Two pipes, for drawing off and returning a tap changer's oil, must come off the turret for service. This is the turret's half of each joint.

Zero is the pipe's axis, which lies level. On the turret's side a 26.9 x 2.6 mm steel pipe or elbow ends square against the piece. On the other side comes a gasket, 68 mm outside and 22 mm inside, squeezed to 2.4 mm, then a 9 mm loose flange. Four M8 x 20 bolts on a 52 mm circle, at 45° to the vertical, go in from the loose flange's side. At one of the joints an elbow of 38 mm radius stands right behind, and the turret's lid lies 38 mm below the axis.

The oil can reach 3 bar before a disc bursts. Outdoors, -25 to +40 °C. We build 120 transformers a year, so 240 pieces.

With an elbow close behind, nuts would be awkward to hold, so this half of the joint carries the threads and the bolts go in from the free side.

It is a disc 70 mm across, which leaves 3 mm above the turret's lid. An M8 x 20 bolt passes 9 mm of flange and 2.4 mm of gasket, so 8.6 mm is left; a thickness of 9 mm uses all of that without the tip coming out behind. At 3 bar the joint is pushed apart by 0.3 × 3630 mm² = 1.1 kN, or 270 N a bolt.

The bore is 20 mm. Between pipe and threads there is 8.5 mm for the weld.

S235 suits the pipe it is welded to. The disc and its bore are laser-cut, the gasket's side is turned flat, and the edges are tumbled. Threads are tapped after welding, when heat can no longer harm them.

CAD program (build123d, mm):

```python
"""Union seat, drawn lying flat: z is the pipe's axis, and the gasket's side is on top."""

import math
from build123d import *

UNION, UNION_T, UNION_CIRCLE = 70, 9, 52


def polar(r, angle):
    return r * math.cos(math.radians(angle)), r * math.sin(math.radians(angle))


def bolt_circle(circle, count, d):
    """Holes (x, y, d) astride the x axis."""
    return [(*polar(circle / 2, (k + 0.5) * 360 / count), d) for k in range(count)]


def disc(outside, bore, thickness, holes=()):
    """A disc, ring or tube on z = 0, with holes (x, y, d)."""
    with BuildPart() as part:
        with BuildSketch():
            Circle(outside / 2)
            if bore:
                Circle(bore / 2, mode=Mode.SUBTRACT)
            for d in sorted({hole[2] for hole in holes}):
                with Locations([hole[:2] for hole in holes if hole[2] == d]):
                    Circle(d / 2, mode=Mode.SUBTRACT)
        extrude(amount=thickness)
    return part.part


hole = 8

result = disc(UNION, 20, UNION_T, bolt_circle(UNION_CIRCLE, 4, hole))
```
